- This part passes a ball nut's push to the two moving feet of a scissor lift in a pallet robot's fork.
- Datum: the screw's axis, and the face that the nut's flange bears on.
- Nut: 40 mm pilot, 6 mm long; four M6 screws on a 51 mm circle, at 45° to the horizontal. The screw is 25 mm in diameter and passes right through.
- Feet: one pin each side, on a common horizontal axis that crosses the screw's axis 18 mm behind the flange face. Each pin has a 15 mm shank, pressed in 14 mm deep.
- Room: scissor arms 59 mm apart; a cross tube 24 mm above the axis when shut; the tray's floor 27 mm below.
- Load: up to 22 kN, with the flange pushing on the face. When the fork is stowed, its tray hangs from the scissors and pulls the block away from the flange, with about 1.5 kN at most. Greased, indoors.
- Quantity: 800 a year.

Both pins must share one axis, square to the screw, or the scissor's two sides will fight each other. I mill a solid C45 block and ream both seats in one pass, straight across.

The block is 58 x 46 x 36 mm. The width leaves 0.5 mm to each arm. The 46 mm height clears the cross tube by 1 mm and the floor by 4.

A 27 mm bore passes the screw with 1 mm all round. The nut's register is 40.05 mm in diameter and 6.5 mm deep, so the flange seats before the pilot bottoms. Since the flange pushes on the block, its four M6 screws carry none of the lifting load. They take only the stowed tray's pull of 1.5 kN, which is under 0.4 kN each and a small part of an M6 screw's preload. Their threads are 13 mm deep and lie 18 mm above and below the axis, clear of the pin seats.

Each pin carries 11 kN. Over 15 x 14 mm that averages 52 MPa of bearing pressure. The arm pulls outside the block, though, so the pressure at the seat's mouth is estimated at 310 MPa, close to the yield of unhardened C45 and still to be tested.

The model, in build123d:

```python
"""Crosshead."""

import math
from build123d import *

TRUNNION_SEAT = 15
RUN = 0.05
CROSSHEAD = (58, 46, 36)
NUT_PCD = 51
PITCH = {3: 0.5, 4: 0.7, 5: 0.8, 6: 1, 8: 1.25, 10: 1.5}
X, Y, Z = Vector(1, 0, 0), Vector(0, 1, 0), Vector(0, 0, 1)
CUT = Mode.SUBTRACT
STANDING = (Align.CENTER, Align.CENTER, Align.MIN)


def at(origin, z=Z, x=None):
    return Location(Plane(origin=origin, z_dir=z, x_dir=x if x is not None else (Y if abs(Vector(z).X) > 0.9 else X)))


def circle_of(pcd, count=4, start=45):
    turns = [math.radians(start + 360 * k / count) for k in range(count)]
    return [(pcd / 2 * math.cos(a), pcd / 2 * math.sin(a)) for a in turns]


def holes(d, points, mode=CUT):
    with Locations(*points):
        Circle(d / 2, mode=mode)


def rods(d, starts, way, length, mode=Mode.ADD):
    with Locations(*[at(p, way) for p in starts]):
        Cylinder(d / 2, length, align=STANDING, mode=mode)


def bores(d, starts, way, length):
    rods(d, starts, way, length, CUT)


def tapped(size, starts, way, depth):
    """Blind threads, drilled three pitches deeper."""
    core, drilled = size - PITCH[size], depth + 3 * PITCH[size]
    bores(size, starts, way, depth)
    bores(core, starts, way, drilled)
    with Locations(*[at(Vector(p) + way * drilled, way) for p in starts]):
        Cone(core / 2, 0, 0.3 * core, align=STANDING, mode=CUT)


width, height, length = CROSSHEAD
with BuildPart() as head:  # the nut's flange bears on z = 0
    with BuildSketch():
        RectangleRounded(width, height, 3)
        holes(27, [(0, 0)])
    extrude(amount=length)
    bores(40 + RUN, [(0, 0)], Z, 6.5)
    bores(TRUNNION_SEAT, [(-width / 2, 0, length / 2)], X, width)
    tapped(6, circle_of(NUT_PCD), Z, 13)

result = head.part
```
